- Drives a smaller gear that turns a toy's propeller. If a child holds the propeller, this wheel must give way on its shaft before the shaft breaks.
- Shaft: 5 mm maple dowel, which bears about 0.4 N m.
- Small gear: shaft centre 31.5 mm away; 7 involute teeth, module 3.5, 25 degrees, profile shift +0.25 module; tip radius 16.3, root radius 8.9; 3 mm thick.
- Motion: about a third of a turn to and fro, by hand.
- Both shafts have 0.4 mm of play in their holes.
- The child pushes the wheel on by hand. Dry, indoors.
- Annual quantity 20,000.

The shaft distance sets the tooth count: 2 x 31.5 / 3.5 = 18 teeth in all, less 7, leaves 11.

The risk is that this wheel's tips dig into the roots of a 7-tooth gear. Contact must stay above the small gear's base circle, which limits the tip radius to 21.9 mm. Unshifted teeth of full height would reach 22.75. A shift of -0.25 module brings the tip to 21.88 mm, just inside, and balances the mate's +0.25, so the shaft distance stays as given. The root at 14.2 mm clears the small gear's tips by 1 mm. The contact ratio is 1.18, and 1.09 when the play lets the shafts stand 0.4 mm further apart: enough for a hand-turned toy but with little to spare. With the shafts 0.4 mm nearer, the tip limit falls to 21.4 mm and the tips overlap the small gear's flanks by about 0.01 mm. The backlash takes that up, as 0.5 - 2 x 0.4 x tan 25 = 0.13 mm of it is left.

The bore is the safety device. At 4.9 mm it is pushed on the dowel without glue, to slip at about 0.2 N m, half of what the dowel bears. That figure depends on the wood and needs a test.

Routed 3 mm plywood suits both the teeth and the grip.

CAD program (FreeCAD, mm):

```python
"""Gear wheel."""

from math import acos, cos, degrees, hypot, pi, radians, sin, tan

import FreeCAD as App
import Part
from FreeCAD import Vector

PLY = 3
PUSH_HOLE = 4.9  # for a wheel that is pushed on dry: it slips at about 0.2 N m, half of what its dowel bears
CORNER = 0.8  # inside corners and slot reliefs are routed, not die-cut
PRESSURE_ANGLE, ADDENDUM, BACKLASH = 25, 1, 0.5
GEAR_MODULE = 3.5
WHEEL_TEETH = 11
GEAR_SHIFT = -0.25
GEAR_DEDENDUM = 1.2


def polar(r, angle):
    return Vector(r * cos(radians(angle)), r * sin(radians(angle)), 0)


def line(start, end):
    return Part.LineSegment(start, end).toShape()


def spline(points):
    curve = Part.BSplineCurve()
    curve.interpolate(points)
    return curve.toShape()


# Involute teeth, the first on +x; their heights and the profile shift are in modules.
pitch, slope = GEAR_MODULE * WHEEL_TEETH / 2, tan(radians(PRESSURE_ANGLE))
base = pitch * cos(radians(PRESSURE_ANGLE))
tip = pitch + (ADDENDUM + GEAR_SHIFT) * GEAR_MODULE
root = pitch - (GEAR_DEDENDUM - GEAR_SHIFT) * GEAR_MODULE
flank = [base + (tip - base) * share for share in (0, 0.1, 0.3, 0.6, 1)]


def involute(r):
    return tan(acos(base / r)) - acos(base / r)


def half(r):
    return degrees((pi / 2 + 2 * GEAR_SHIFT * slope) / WHEEL_TEETH - BACKLASH / 4 / pitch + involute(pitch) - involute(r))


edges = []
for k in range(WHEEL_TEETH):
    angle, following = 360 * k / WHEEL_TEETH, 360 * (k + 1) / WHEEL_TEETH
    rising = [polar(r, angle - half(r)) for r in flank]
    falling = [polar(r, angle + half(r)) for r in reversed(flank)]
    foot = polar(root, angle + half(base))
    edges += [
        line(polar(root, angle - half(base)), rising[0]),
        spline(rising),
        line(rising[-1], falling[0]),
        spline(falling),
        line(falling[-1], foot),
        line(foot, polar(root, following - half(base))),
    ]

piece = Part.Face(Part.Wire(edges)).extrude(Vector(0, 0, PLY))

# The cutter's radius in the inside corners, at the roots of the teeth
inside = [
    e for e in piece.Edges
    if abs(e.CenterOfMass.z - PLY / 2) < 1e-3
    and abs(hypot(e.CenterOfMass.x, e.CenterOfMass.y) - root) < 1e-3
]
piece = piece.makeFillet(CORNER, inside)

result = piece.cut(Part.makeCylinder(PUSH_HOLE / 2, PLY + 2, Vector(0, 0, -1)))
Part.show(result)
```
